This plate joins six motor mounts above to legs and air-spring brackets below in a motion platform; measured from its centre, n square to each of three sides and u along it, every side has M10 posts at n 230, u ±91, ±135, ±283 and ±332, a beam beneath located by 6 mm pins at u ±209, and brackets on M8 screws at n 299, u ±46.5, while M10 legs stand 385 mm out on the three corners between the sides. Under two of these corners a radar sensor hangs on M4 screws 413 mm out, 12 mm to either side of the corner's axis, and its cable runs through two clips on M4 screws 178 and 335 mm out, 24 mm anticlockwise of that axis seen from above. Every side also has two spare 6 mm holes at n 283, u ±60. Three 90 mm cans on a 68 mm radius and a 14 mm pillar per side at n 200.5, u −60 must pass up through it, and a leaning cylinder comes in to n 340 at the middle of each side. Each motor's rod pulls or pushes with 850 N, use is indoors, 200 are needed a year, and parts over 300 mm don't fit our tumbler.

The plate has to be open in the middle and still carry load around the opening. I cut it from 10 mm 6061-T6 by laser, because the shape is all outline and openings and there is no depth to machine.

One central opening takes the cans and runs out into a bay at each side for the pillar. Beyond each bay a shelf reaches to n 322, 18 mm short of the cylinder, and carries the bracket screws. Between bay and shelf the load passes through two necks. Sloping both edges there keeps each neck about 47 mm wide and avoids a sharp step.

The straight sides lie at n 252, 22 mm outside the posts. A window in each corner saves about half a kilogram.

Small holes are drilled after cutting. For each beam one pin hole is reamed to 6 mm and the other is 6.3 mm, so one pin locates and the other allows for pitch error. The large edges are broken 0.3 mm on the router.

CAD program (build123d, mm):

```python
"""Base plate."""

import math
from collections import namedtuple
from functools import cache
from build123d import *

SIDES = (0, 120, 240)
MOTOR_U = 209
PLATE = 10
BASE_SIDE, BASE_TIP = 252, 424
DECK_ARM_N = 208
POST_N, POST_U = 230, (91, 135, 283, 332)
SHELF_IN, SHELF_OUT, SHELF_ROOT, SHELF_END = 238, 322, 85, 58
SHELF_BAY = (180, 72)  # the opening behind a shelf
SHELF_GUSSET = (20, 40)  # inside and outside the neck between shelf and base
BASE_WINDOW = (205, 320)  # along a corner's axis
CHEEK_T = 15
CHEEK_SCREW_N = 299
SHELF_SPARE = (283, 60)
TIE_POST_U = POST_U[:-1]
LEG_R = 385
DOWEL_D = 6
DOWEL_SEATS = ((DOWEL_D, "ream"), (6.3, "plain"))  # one dowel of each beam locates; the other has room for the scatter of their pitch
BALL_HALF = 17
SPACER_H = 22
CHEEK_U = BALL_HALF + SPACER_H + CHEEK_T / 2
RADAR_R, RADAR_SCREWS, RADAR_CORNERS, RADAR_CLIPS = 413, (-12, 12), (60, 180), ((178, 24), (335, 24))
PITCH = {2: 0.4, 3: 0.5, 4: 0.7, 5: 0.8, 6: 1, 8: 1.25, 10: 1.5, 12: 1.75, 20: 2.5}
TAP_DRILL = {2: 1.6, 3: 2.5, 4: 3.3, 5: 4.2, 6: 5, 8: 6.8, 10: 8.5, 12: 10.2}
CLEAR = {2: 2.4, 3: 3.4, 4: 4.5, 5: 5.5, 6: 6.6, 8: 9, 10: 11, 12: 13.5, 20: 21}
EDGE_BREAK, SMALL_HOLE = 0.3, 16  # on cut pieces that are too large to tumble; holes under this size that are cut with the outline lie under posts and screws
DOWN = (0, 0, -1)
FROM_FLOOR = (Align.CENTER, Align.CENTER, Align.MIN)
Drilled = namedtuple("Drilled", "at along d depth kind blind sink", defaults=("plain", False, 0))


def spare_depth(d):
    """How far the tap drill goes on under a blind thread."""
    return math.ceil(2.5 * PITCH[d])


def drill(holes):
    for hole in holes:
        with Locations(Plane(hole.at, z_dir=hole.along)):
            Cylinder(hole.d / 2, hole.depth, align=FROM_FLOOR, mode=Mode.SUBTRACT)
            if hole.sink:
                Cone(hole.sink / 2, hole.d / 2, (hole.sink - hole.d) / 2, align=FROM_FLOOR, mode=Mode.SUBTRACT)
            if hole.blind:
                d, depth = (TAP_DRILL[hole.d], hole.depth + spare_depth(hole.d)) if hole.kind == "tap" else (hole.d, hole.depth)
                Cylinder(d / 2, depth, align=FROM_FLOOR, mode=Mode.SUBTRACT)
                with Locations((0, 0, depth)):
                    Cone(d / 2, 0, 0.3 * d, align=FROM_FLOOR, mode=Mode.SUBTRACT)


def turn(point, angle):
    c, s = math.cos(math.radians(angle)), math.sin(math.radians(angle))
    return (point[0] * c - point[1] * s, point[0] * s + point[1] * c)


def thrice(points, start=0):
    return [turn(p, start + a) for a in SIDES for p in points]


def mirrored(points):
    """An outline from its half on +y, or holes with their mirror images."""
    return [*points, *((x, -y, *radius) for x, y, *radius in reversed(points) if abs(y) > 1e-6)]


def beside(n, u):
    """In a corner's frame, the point n out and u along on the side that flanks it at +y."""
    return turn((n, -u), 60)


def meets(n, x):
    """Where that flanking line, n out, crosses x."""
    return (x, (n - x / 2) / math.sin(math.radians(60)))


def outline(points):
    """A face through the points; a third number rounds that corner."""
    with BuildSketch() as sketch:
        with BuildLine():
            Polyline([p[:2] for p in points], close=True)
        make_face()
        for x, y, *radius in points:
            if radius:
                fillet(sketch.vertices().sort_by_distance((x, y, 0))[0], radius[0])
    face = sketch.face()
    return face if face.normal_at().Z > 0 else -face


def rounded(points, radius):
    return [(*p, radius) for p in points]


def rims(face):
    """The outline, windows and large holes of a face."""
    return [wire for wire in face.wires() if wire.length > math.pi * SMALL_HOLE]


def break_edges(sheet, thick):
    """Chamfers the cut edges of a plate or a folded sheet, on both its skins."""
    skins = [face for face in sheet.faces() if 2 * face.area > 1.2 * thick * sum(wire.length for wire in face.wires())]
    edges = [edge for skin in skins for rim in rims(skin) for edge in rim.edges()]
    chamfer([edge for edge in edges if edges.count(edge) == 1], EDGE_BREAK)


TIE_POSTS, TIP_POSTS = mirrored([beside(POST_N, u) for u in TIE_POST_U]), mirrored([beside(POST_N, POST_U[-1])])
DECK_POSTS = TIE_POSTS + TIP_POSTS
TIE_DOWELS = mirrored([(POST_N, MOTOR_U)])
BASE_HOLES = [*(Drilled((*turn(p, a), PLATE), DOWN, CLEAR[4], PLATE) for a in RADAR_CORNERS for p in (*RADAR_CLIPS, *((RADAR_R, y) for y in RADAR_SCREWS))),
              *(Drilled((*p, PLATE), DOWN, 6, PLATE) for p in thrice(mirrored([SHELF_SPARE]))),
              *(Drilled((*p, PLATE), DOWN, d, PLATE, kind) for dowel, (d, kind) in zip(TIE_DOWELS, DOWEL_SEATS) for p in thrice([dowel]))]


def base_face():
    tip_u = (BASE_TIP - BASE_SIDE / 2) / math.sin(math.radians(60))
    half = [(SHELF_OUT, SHELF_END), (SHELF_OUT - 50, SHELF_ROOT), (BASE_SIDE, SHELF_ROOT + SHELF_GUSSET[1]), (BASE_SIDE, tip_u)]
    bay_n, bay_u = SHELF_BAY
    bay = [(SHELF_IN, bay_u - SHELF_GUSSET[0]), (SHELF_IN - SHELF_GUSSET[0], bay_u), (bay_n, bay_u)]
    window = mirrored([meets(DECK_ARM_N - 10, BASE_WINDOW[1]), meets(DECK_ARM_N - 10, BASE_WINDOW[0])])
    with BuildSketch() as plate:
        add(outline(rounded(thrice([*((x, -y) for x, y in half[::-1]), *half]), 3)))
        add(outline(rounded(thrice([*((x, -y) for x, y in bay[::-1]), *bay]), 5)), mode=Mode.SUBTRACT)
        add([outline(rounded([turn(p, a + 60) for p in window], 8)) for a in SIDES], mode=Mode.SUBTRACT)
        with Locations(thrice([*DECK_POSTS, (LEG_R, 0)], 60)):
            Circle(CLEAR[10] / 2, mode=Mode.SUBTRACT)
        with Locations(thrice(mirrored([(CHEEK_SCREW_N, CHEEK_U)]))):
            Circle(CLEAR[8] / 2, mode=Mode.SUBTRACT)
    return plate.face()


@cache
def make_base_plate():
    with BuildPart() as plate:
        extrude(base_face(), PLATE)
        break_edges(plate, PLATE)
        drill(BASE_HOLES)
    return plate.part


result = make_base_plate()
```
